Loose 5 mm pins cross the iron body of a 16 bar water valve. A plug closes each end of each pin hole, seals it and keeps the pin in place.

The hole, measured inward from its seating face:

- counterbore 13 mm across above the face; the body's crown is 4.5 mm above it at the centre and 4.1 mm at 6 mm to the side, and nothing may stand out
- a conical gland, 9.1 mm across at the face and 8.3 mm at 1.8 mm deep, for an O-ring of 6.1 × 1.6 mm
- below it, an M8 × 1 thread down to 11.1 mm
- the centred pin's end, 10 mm down; it may float 0.5 mm each way

The seal must hold 24 bar, and its squeeze must not depend on how hard the plug is tightened. A hexagon key drives it. Water from −10 to 110 °C. 16,000 a year.

At 24 bar the water pushes with at most 2.4 × 65 mm² = 156 N, which is little for an M8 thread. Sealing and the pin's float set the shape instead.

A 12 mm collar seats on the iron and stops the plug at a fixed depth. The O-ring sits on a plain 6.4 mm neck, 2.2 mm long. Halfway down the gland the gap is about 1.16 mm, so the 1.6 mm cord is squeezed by about a quarter at any torque. The shank ends 9.5 mm down, 0.5 mm short of the centred pin.

The collar is 3.5 mm high and stays below the crown. Its socket is 4 mm across flats and 3 mm deep.

At 16,000 a year, cold heading from brass C260 wire pays: it forms collar and socket, and the neck and thread are rolled. Brass doesn't rust in the thread, though aggressive water can draw zinc from this alloy.

The part in FreeCAD (millimetres):

```python
"""Plug."""

import math

import FreeCAD as App
import Part
from FreeCAD import Vector

COLLAR_D, KEY, COLLAR_EDGE_R = 12, 4, 0.3
COLLAR_H, KEY_DEPTH = 3.5, 3
THREAD_D = 8
SHANK_L = 9.5
TIP_CHAMFER = 0.5
NECK_D = 6.4
NECK_L = 2.2


def circular_edges(shape):
    return [e for e in shape.Edges if isinstance(e.Curve, Part.Circle)]


collar = Part.makeCylinder(COLLAR_D / 2, COLLAR_H)
collar = collar.makeFillet(COLLAR_EDGE_R, circular_edges(collar))

neck = Part.makeCylinder(NECK_D / 2, NECK_L, Vector(0, 0, -NECK_L))

thread = Part.makeCylinder(THREAD_D / 2, SHANK_L - NECK_L, Vector(0, 0, -SHANK_L))
tip_edge = min(circular_edges(thread), key=lambda e: e.Curve.Center.z)
thread = thread.makeChamfer(TIP_CHAMFER, [tip_edge])

key_r = KEY / math.cos(math.pi / 6) / 2
corners = [
    Vector(key_r * math.cos(i * math.pi / 3), key_r * math.sin(i * math.pi / 3), COLLAR_H)
    for i in range(6)
]
key = Part.Face(Part.makePolygon(corners + corners[:1])).extrude(Vector(0, 0, -KEY_DEPTH))

result = collar.fuse(neck).fuse(thread).cut(key).removeSplitter()
Part.show(result)
```
